Each finger of a small air gripper swings through 92.5 degrees on one of these pins, once a second; 2,000 are needed a year. Measured from the pin's middle, the finger's hardened hub fills the central 8.9 mm with a 5 H7 bore, and two aluminium cheeks with 5 H7 holes hold the pin from 4.5 to 10 mm on either side. An M3 set screw crosses one cheek 7.25 mm from the middle, its axis 3.2 mm from the pin's, and has to stop the pin from sliding or turning. The finger loads the pin with up to 680 N. Technicians must be able to push it out by hand and refit it either end first.

The pin has to slide in by hand and still stay put, so it is 4.97 mm in 5 H7 holes and the screw does the locking. A flat notch, 1.65 mm from the axis and 3 mm long, lets the screw's body lie about 0.8 mm deep in the pin with 0.05 mm to spare. There is a notch at each end, so either end can go in first. Turned the wrong way, the pin blocks the screw, which shows the mistake.

With 680 N over the hub and the cheeks' middles 14.5 mm apart, bending is about 140 MPa. Wear matters more, because a hard bore swings on the pin. Stainless 420 can be hardened and doesn't rust under old grease.

I turn it 20 mm long, flush with the cheeks, mill the notches, harden it and grind it between small centres left in its ends. In plain 90-degree cones the grinder's 60-degree centres would bear only on their tips, so these are 60-degree centre holes, 1.2 mm wide at the mouth. A full tip would reach 1.04 mm deep, and a 0.5 mm pilot, 1.4 mm deep, clears it.

The part in CadQuery (millimetres):

```python
"""Pivot pin."""

import cadquery as cq

HEAD_T = 20
LEAD = 0.3  # lead-in at mouths and ends
SLOT_W = 9
PIVOT_D = 5
LOCK_M = 3
LOCK_DROP = 3.2
LOCK_Y = -(HEAD_T + SLOT_W) / 4  # middle of the front cheek
CLOSE_PLAY = 0.03
PIN_D = PIVOT_D - CLOSE_PLAY  # the finger turns on it, greased
PIN_FLAT, NOTCH_R = LOCK_DROP - LOCK_M / 2 - 0.05, 0.5  # the set screw lies in a flat notch, so the pin can neither walk nor turn; one at each end
PIN_CENTRE_D, PIN_PILOT_D, PIN_PILOT_DEPTH = 1.2, 0.5, 1.4  # the pilot clears the tip of the grinder's centre
PIN_CENTRE_ANGLE = 60

notches = (
    cq.Workplane("YZ")
    .pushPoints([(-PIN_FLAT - PIN_D / 4, LOCK_Y), (-PIN_FLAT - PIN_D / 4, -LOCK_Y)])
    .box(PIN_D / 2, LOCK_M, PIN_D)
    .edges("|X")
    .fillet(NOTCH_R)
)

pin = (
    cq.Workplane("XY")
    .cylinder(HEAD_T, PIN_D / 2)
    .edges("%CIRCLE")
    .chamfer(LEAD)
    .cut(notches)
)
for end in (">Z", "<Z"):
    pin = (
        pin.faces(end)
        .workplane(origin=(0, 0, 0))
        .cskHole(PIN_PILOT_D, PIN_CENTRE_D, PIN_CENTRE_ANGLE, PIN_PILOT_DEPTH)  # centres
    )

result = pin
```
